Used mop water collects in this vessel inside a dock's lift-off clean-water tank. Datum: the dock's middle, on the outer tank's floor plate. The outer tank's top, 71.2 mm up, has an opening 188 x 135 mm centred at (0, 30), through which the owner pours. The dock's deck pushes a block up from below, x 24 to 77, y -17 to 13, 23.6 high. On it stand two 9.6 mm spigots at (66, -2) for air and (36, -2) for water, 12 high, each with a 9 x 2 mm O-ring (13 mm outside diameter) 26 mm up, between collars of 12.5 mm. Above these ports sit a float valve and an elbow, with sleeves of 13.8 and 13.35 mm bore from 38.6 up. The float's foot hangs behind the block, with its underside 3 mm up, and must swing freely. A pump draws up to 8 kPa of vacuum. At least 1 litre must fit before water can reach the ports. We need 200,000 a year.

Owners should see when it is full, so I mould it in clear ABS from a polished tool, fed in the middle of the floor. It is an open box, 193 x 140 mm with 16 mm corners, welded at floor and rim to the outer tank.

The walls are 2.4 mm. On the long side, held above and below over 71 mm, 8 kPa gives 0.008 × 71² / (2 × 2.4²) = 3.5 MPa, which is low.

The floor is loaded more. It spans 187 x 134 mm, and air reaches its underside round the deck's block. Held all round, a 2 mm floor would see 0.44 × 0.008 × 134² / 2² = 16 MPa and bulge by up to 3 mm, too much for ABS that is loaded at every wash. So the floor is 2.8 mm thick; that gives 8 MPa and about 1.2 mm, and still leaves room for over a litre.

Alone, that would leave only 0.2 mm under the float's foot, where the float could stick. A pocket of 8.5 x 12.5 mm, 0.8 mm deep, keeps 1 mm free under the foot until it has swung up. The floor is 2 mm thick there, but away from the rim, where it is bent most: even the middle of a 2 mm floor would see only 0.21 × 0.008 × 134² / 2² = 7.5 MPa.

A hollow mound clears the deck's block by 0.3 mm. From it two chimneys of 14 mm rise to 47.6 mm, so about 1.06 litres fit before water reaches their tops. Cones thicken their roots, where the O-rings seat. Each seat opens at 13.8 mm and narrows to about 12.7, which leads the ring in and squeezes it by about a fifth. The long inside corners are rounded by 1.2 mm, for strength and easy rinsing.

CAD program (build123d, mm):

```python
"""Dirty tank. z counts from the floor under the dock; the datum, on the outer tank's floor plate, lies at z = 292.4."""

import math
from build123d import *

DRAFT = 0.6
WALL = 2
THIN = 1.8
COVE = THIN / 2  # radius of the inside corners between thin walls
TOWER_H = 290
TANK_WALL = 2.4
TANK_COVE = 1.2
POCKET_Z = 366
DIRTY = (-96.5, 96.5, -40, 100)
MOUND = (21, 80, -20, 16)
MOUND_Z = 316
AIR_PORT = (66, -2)
DIRT_PORT = (36, -2)
MOUND_DOME = (28, 9)
DIRTY_FLOOR = 2.8  # stands 8 kPa from below
FOOT_ROOM = (62.5, 71, 17.5, 30)  # where the float's foot swings close to the floor
CUT = Mode.SUBTRACT
ASIDE = Mode.PRIVATE


def polar(r, angle, centre=(0, 0)):
    return centre[0] + r * math.cos(math.radians(angle)), centre[1] + r * math.sin(math.radians(angle))


def around(r, azimuth, centre=(0, 0)):
    return polar(r, azimuth - 90, centre)


def rect(x0, x1, y0, y1, r=0, grow=0):
    with BuildSketch() as sketch:
        with Locations(((x0 + x1) / 2, (y0 + y1) / 2)):
            size = abs(x1 - x0) + 2 * grow, abs(y1 - y0) + 2 * grow
            RectangleRounded(*size, r + grow) if r and r + grow > 0 else Rectangle(*size)
    return sketch.sketch


def disc(d, x=0, y=0):
    with BuildSketch() as sketch:
        with Locations((x, y)):
            Circle(d / 2)
    return sketch.sketch


def discs(d, places):
    return [disc(d, *place) for place in places]


def outline(*corners):
    """A polygon through (x, y) or (x, y, corner radius)."""
    with BuildSketch() as sketch:
        Polygon(*[c[:2] for c in corners], align=None)
        for x, y, r in (c for c in corners if len(c) > 2):
            fillet(sketch.vertices().sort_by_distance((x, y, 0))[0], r)
    return sketch.sketch


def prism(sketches, start, end, mode=Mode.ADD, on=Plane.XY, draft=DRAFT):
    """Extrudes sketches from one level of a plane to another; the draft narrows them on the way."""
    way = on.z_dir * (end - start)
    solids = [Solid.extrude(on.offset(start) * f, way) for sketch in (sketches if isinstance(sketches, list) else [sketches]) for f in sketch.faces()]
    if draft:
        root = Plane(on.offset(start).origin, z_dir=way)
        solids = [s.draft([f for f in s.faces() if abs(f.normal_at().dot(on.z_dir)) < 0.5], root, draft) for s in solids]
    if mode != ASIDE:
        add(solids, mode=mode)
    return solids[0] if len(solids) == 1 else Compound(solids)


def tub(sketch, start, end, r, mode=Mode.ADD, on=Plane.XY, draft=DRAFT):
    """The same with its far edges rounded."""
    solid = prism(sketch, start, end, ASIDE, on, draft)
    solid = solid.fillet(r, solid.faces().sort_by(Axis(on.origin, on.z_dir * (end - start)))[-1].edges())
    if mode != ASIDE:
        add(solid, mode=mode)
    return solid


def inside_corners(shape, shortest=0):
    """The edges along which two faces of a shape meet in a sharp hollow corner."""
    normals = {}
    for face in shape.faces():
        for edge in (e for e in face.edges() if e.length > shortest):
            normals.setdefault(edge, []).append(face.normal_at(edge @ 0.5))
    return ShapeList(edge for edge, n in normals.items() if len(n) == 2 and n[0].get_angle(n[1]) > 30 and shape.is_inside(edge @ 0.5 + (n[0] - n[1]) * 0.05))


def turned(profile, mode=Mode.ADD, span=(0, 360), at=(0, 0)):
    """Revolves an (r, z) sketch about an upright axis, between two azimuths."""
    plane = Plane((*at, 0), x_dir=(*around(1, span[0]), 0), z_dir=(*around(1, span[0] - 90), 0))
    return revolve(plane * profile.faces()[0], Axis((*at, 0), (0, 0, 1)), span[1] - span[0], mode=mode)


TANK_Z = TOWER_H + TANK_WALL

top, crown, ports = POCKET_Z - TANK_WALL, MOUND_Z + 0.3 + TANK_WALL, [AIR_PORT, DIRT_PORT]
with BuildPart() as part:
    prism(rect(*DIRTY, 16), top, TANK_Z)
    prism(rect(*DIRTY, 16, -TANK_WALL), top, TANK_Z + DIRTY_FLOOR, CUT)
    tub(rect(*MOUND, 7), TANK_Z + 1, crown, 3)
    fillet(inside_corners(part.part), TANK_COVE)
    tub(rect(*FOOT_ROOM, 2), TANK_Z + DIRTY_FLOOR, TANK_Z + WALL, 0.6, CUT)  # keeps 1 mm free under the float's foot
    prism(discs(14, ports), crown, 340)
    for port in ports:
        turned(outline((0, crown), (9.8, crown), (8.4, crown + 5.7), (0, crown + 5.7)), at=port)
    turned(outline((0, crown), (3.5, crown), (3, crown + 1.8, 2), (0, crown + 1.8)), at=MOUND_DOME)
    prism(Pos(*DIRT_PORT) * rect(-0.7, 0.7, 6, 13), crown, crown + 10)  # rib
    tub(rect(*MOUND, 7, -TANK_WALL), TANK_Z, MOUND_Z + 0.3, COVE, CUT)
    prism(discs(10.2, ports), MOUND_Z, 340, CUT)
    for port in ports:  # seats that squeeze the O-rings on the deck's spigots by 19 %
        turned(outline((0, MOUND_Z + 0.3), (6.9, MOUND_Z + 0.3), (6.42, MOUND_Z + 1.2), (6.36, MOUND_Z + 6.4), (0, MOUND_Z + 6.4)), CUT, at=port)

result = part.part
```
